A seal is needed inside a water block, between the supply chamber and the return.

Below it lies a steel plate, 47 x 15 mm with R5 corners, with a slot 40 x 1.5 mm along x through its centre. Above it is the floor of a housing recess, 47.3 x 15.3 mm; beyond x = -21.8 this floor opens into the return. The gap between them is 1.2 mm, and varies from 1.10 to 1.25 mm.

- The supply comes through an opening in the recess floor: 8.2 mm wide, round-ended, from x = -11 to x = 21.3. Water must still reach the whole slot, from x = -20 to x = 20.
- The seal must also press the plate down over the whole range of gaps.
- Pressure difference: 0.5 bar at most.
- Coolant: water with 25 % propylene glycol.
- 1,000 a year.

The supply opening stops at x = -11, but the slot runs on to x = -20. So the seal has to be a duct as well. Its window is 40 x 8.2 mm, and the water flows on through it under the solid part of the recess floor.

EPDM stands water and glycol. I take 1.5 mm sheet, which the 1.2 mm gap squeezes by 20 %. At 1.25 mm the squeeze is still 17 %, and at 1.10 mm it is 27 %. But common sheet can be 0.2 mm thinner, and 1.3 mm of rubber in a 1.25 mm gap is squeezed by only 4 %, which the rubber soon loses as it sets. So the sheet must be ordered at 1.5 ± 0.1 mm and measured before it is cut. The squeeze then stays between 11 and 31 %, so the seal holds and the plate stays pressed down.

The outline follows the steel plate, 47 x 15 mm with R5 corners. That leaves webs of 3.4 mm along the sides and 3.5 mm at the ends, more than twice the thickness. They hold their shape when cut on a steel-rule die and when laid in place. At the ends, the openings in the floor leave 1.8 and 2.2 mm of them squeezed.

CAD program (CadQuery, mm):

```python
"""Jet gasket. Drawn at its free thickness."""

import cadquery as cq

JET_L = 47
JET_W = 15
JET_R = 5
SLOT_L = 40
GASKET_T = 1.5
FEED_W = 8.2

result = (
    cq.Workplane("XY")
    .box(JET_L, JET_W, GASKET_T, centered=(True, True, False))
    .edges("|Z")
    .fillet(JET_R)
    .faces(">Z")
    .workplane()
    .slot2D(SLOT_L, FEED_W)
    .cutThruAll()
)
```
